Left foot and lower leg of a toy robot that shuffles over smooth tables, 300,000 a year, in red. Sizes in mm: sideways from the centre plane, lengthwise from a crosswise datum plane (backward), heights from the floor.

Two parallel links carry it and slide it 1 forward and back. Their eyes are 2.7 across and 2.55 wide, from 3.5 to 6.05 sideways, at height 4, at 0.8 and 7.2 back. Each turns on a 1 mm pin, 7 long, which our part must hold and which goes in from outside.

A soft insert gives grip: a head 1.3 × 1, 3.6 wide, at 4 back and height 2.6 to 3.6, with a 0.5 fin slanting down and backward at 65°. It needs backing in front and room to fold behind.

A keel ends at 2.05 sideways, the body's side at 7.7, and its wing starts at height 8.15. Below height 5.8 the body is cut away for the ankles, as far as 10.3 back; its skirt, 8.75 sideways, ends 3.4 in front of the datum plane. A press on the toy puts up to 12 N on the front pin.

Forward the foot must slide, so it rests on four small skids, 0.3 mm high, rather than on its whole sole. They stand 15.6 mm apart lengthwise, under a foot 19.4 × 8.5 mm, which keeps the toy from tipping.

Red ABS, injection moulded, needs no paint. Each link's eye runs in a fork with 0.15 mm on either side. The inner lug is 1.05 mm thick; even if it took the whole 12 N, a 1 mm pin would press on it with only 11 MPa. The outer one joins the leg plate, which rises to 7 mm, outside the body and under its wing. The holes are 0.99 mm and open through the plate, with a chamfer, so the pins are pressed in from there.

Between the forks a housing holds the grip insert in a keyhole slot, open on the inner side. Its front wall follows the fin at 65°, and the rear wall falls away at 52°.

The part in CadQuery (millimetres):

```python
"""Left leg."""

from math import cos, radians, sin, tan
import cadquery as cq

DRAFT = 1
EDGE_R = 0.4
LEAD_IN = 0.2  # chamfer of the pin holes
FAR, OVERCUT = 50, 0.1  # reach of a through cut, and how far a short one runs out
FOOT_X = (2.25, 10.75)
TOE_Y, HEEL_Y = -7.9, 11.5
FOOT_TOP, TOE_TOP, HEEL_TOP = 2.35, 1.7, 1.45
INSTEP_Y = (-2.8, 7)  # between these the foot's top is level
TOE_X, TOE_END_Y, TOE_R = 9, -3.7, 2  # the outer corner of the toe is cut away
FOOT_TOP_R, FOOT_BOTTOM_R, INSTEP_R = 0.6, 0.35, 5
SKID_D, SKID_H, SKID_TAPER = 2.2, 0.3, 60  # the foot slides on four skids
SKID_X, SKID_Y = (4, 8), (-5.8, 9.8)
SOLE_X, SOLE_W, SOLE_GRIP = 5.9, 3.6, 0.05
SOLE_HEAD = (1.3, 1)
SOLE_WALL = 0.95
FIN_ROOT, FIN_T, FIN_SLANT = (3.9, 2.6), 0.5, 65  # y and z; it wedges where the friction is over 0.47
FIN_ROOM, FIN_FOLD = 0.45, 52  # the wall behind it: from the root's middle, and its slant
LEG_X, LEG_R = (7.95, 9.45), 0.5
LEG_SIDE = [(-2.1, 0.7), (9.5, 0.7), (9.1, 5.3), (1.8, 7), (-1.3, 7)]
LUG_X, PEDESTAL_X, LUG_R = (2.3, 3.35), (6.2, 8.25), 1.4
LUG_ROOT, LUG_DRAFT = 1, 2
HIP_Y, IDLER_Y, HIP_Z = 7.2, 0.8, 10
LINK_L = 6
ANKLE_Z = HIP_Z - LINK_L
ANKLE_PIN_D = 1
PIN_GRIP = 0.01


def outline(points):
    return cq.Sketch().polygon([*points, points[0]])


def block(x, y, z):
    """A box between two limits on each axis."""
    return cq.Workplane("XY", origin=(x[0], y[0], z[0])).box(x[1] - x[0], y[1] - y[0], z[1] - z[0], centered=False)


SOLE_Y = (IDLER_Y + HIP_Y) / 2  # the sole's head lies between the ankles


def down_slant(y, angle, z):
    """Where a line that falls backward from y, at the height of the fin's root, reaches z."""
    return y + (FIN_ROOT[1] - z) / tan(radians(angle)), z


def keyhole(grow=0.0):
    """The slot's section, seen from the side, with its walls moved outward by grow."""
    y, z = FIN_ROOT
    front = y - (FIN_T / 2 + grow) / sin(radians(FIN_SLANT))
    back = y + FIN_ROOM + grow / sin(radians(FIN_FOLD))
    half = SOLE_HEAD[0] / 2 - SOLE_GRIP + grow
    floor, roof = z - grow, z + SOLE_HEAD[1] - SOLE_GRIP + grow
    return [
        (SOLE_Y - half, floor),
        down_slant(front, FIN_SLANT, floor),
        down_slant(front, FIN_SLANT, -1),
        down_slant(back, FIN_FOLD, -1),
        down_slant(back, FIN_FOLD, floor),
        (SOLE_Y + half, floor),
        (SOLE_Y + half, roof),
        (SOLE_Y - half, roof),
    ]


def sole_slot():
    """A keyhole from the foot's inner side. Its front wall backs the fin; behind the fin there is room to fold."""
    depth = SOLE_X + SOLE_W / 2
    return (
        cq.Workplane("YZ", origin=(depth, 0, 0))
        .polyline(keyhole()).close()
        .workplane(offset=-depth)
        .polyline(keyhole(depth * tan(radians(DRAFT / 2)))).close()
        .loft(ruled=True)
    )


def arch(y, inner, outer):
    """An upright lug round an ankle pin."""
    across, up = LUG_R * cos(radians(LUG_DRAFT)), LUG_R * sin(radians(LUG_DRAFT))
    half = LUG_R + (ANKLE_Z - LUG_ROOT) * tan(radians(LUG_DRAFT))
    return (
        cq.Workplane("YZ", origin=(inner, 0, 0))
        .moveTo(y + across, ANKLE_Z + up)
        .threePointArc((y, ANKLE_Z + LUG_R), (y - across, ANKLE_Z + up))
        .lineTo(y - half, LUG_ROOT)
        .lineTo(y + half, LUG_ROOT)
        .close()
        .extrude(outer - inner)
    )


def make_foot():
    plan = (
        outline([(FOOT_X[0], TOE_Y), (TOE_X, TOE_Y), (FOOT_X[1], TOE_END_Y), (FOOT_X[1], HEEL_Y), (FOOT_X[0], HEEL_Y)])
        .vertices("not (<X or >Y)").fillet(TOE_R)
        .reset()
    )
    toe, heel = TOE_Y - OVERCUT, HEEL_Y + OVERCUT
    side = (
        outline([(toe, 0), (heel, 0), (heel, HEEL_TOP), (INSTEP_Y[1], FOOT_TOP), (INSTEP_Y[0], FOOT_TOP), (toe, TOE_TOP)])
        .vertices(">Y").fillet(INSTEP_R)
        .reset()
    )
    foot = (
        cq.Workplane("XY", origin=(0, 0, SKID_H))
        .placeSketch(plan)
        .extrude(FOOT_TOP, taper=DRAFT)
        .intersect(cq.Workplane("YZ").placeSketch(side).extrude(FAR))
    )

    def crosses_top(edge):
        """The edges across the instep stay as they are."""
        middle = edge.Center()
        return abs(middle.x - SOLE_X) < 2 and TOE_END_Y < middle.y < INSTEP_Y[1] + 1

    return (
        foot.faces().filter(lambda face: face.normalAt().z > 0.9)
        .edges().filter(lambda edge: not crosses_top(edge))
        .fillet(FOOT_TOP_R)
        .faces("<Z").edges().fillet(FOOT_BOTTOM_R)
    )


def make_plate():
    top, lean = LEG_SIDE[-1][1] + 1, tan(radians(DRAFT / 2))
    section = [(LEG_X[0], 0), (LEG_X[1], 0), (LEG_X[1] - top * lean, top), (LEG_X[0] + top * lean, top)]
    return (
        cq.Workplane("YZ")
        .placeSketch(outline(LEG_SIDE).vertices().fillet(LEG_R).reset())
        .extrude(FAR)
        .intersect(cq.Workplane("XZ").polyline(section).close().extrude(FAR, both=True))
        .faces(">X").edges().fillet(EDGE_R)
    )


def make_left_leg():
    """Drawn where it stands."""
    seam = cq.selectors.BoxSelector(
        (LEG_X[0], LEG_SIDE[0][0], HEEL_TOP), (LEG_X[1], LEG_SIDE[1][0], FOOT_TOP + 0.1)
    )
    leg = make_foot().union(make_plate()).edges(seam).fillet(EDGE_R)

    # skids, a fork for each link, and between the forks the housing of the sole's head
    skid = cq.Solid.makeCone(SKID_D / 2 - SKID_H * tan(radians(SKID_TAPER)), SKID_D / 2, SKID_H)
    leg = leg.union(
        cq.Workplane("XY")
        .pushPoints([(x, y) for x in SKID_X for y in SKID_Y])
        .eachpoint(lambda place: skid.moved(place))
    )
    half, roof = SOLE_HEAD[0] / 2 + SOLE_WALL, FIN_ROOT[1] + SOLE_HEAD[1] + SOLE_WALL
    leg = leg.union(block((LUG_X[0], PEDESTAL_X[1]), (SOLE_Y - half, SOLE_Y + half), (LUG_ROOT, roof)))
    for inner, outer in (LUG_X, PEDESTAL_X):
        leg = (
            leg.union(arch(IDLER_Y, inner, outer))
            .union(arch(HIP_Y, inner, outer))
            .union(block((inner, outer), (IDLER_Y, HIP_Y), (LUG_ROOT, roof)))
        )

    ankle_holes = (
        cq.Workplane("YZ")
        .pushPoints([(IDLER_Y, ANKLE_Z), (HIP_Y, ANKLE_Z)])
        .circle((ANKLE_PIN_D - PIN_GRIP) / 2)
        .extrude(FAR)
    )
    outer_rims = cq.selectors.BoxSelector(
        (LEG_X[1] - 0.1, IDLER_Y - 0.1, ANKLE_Z - 0.1), (LEG_X[1], HIP_Y + 0.1, ANKLE_Z + 0.1)
    )
    return leg.cut(ankle_holes).edges(outer_rims).chamfer(LEAD_IN).cut(sole_slot())


result = make_left_leg()
```
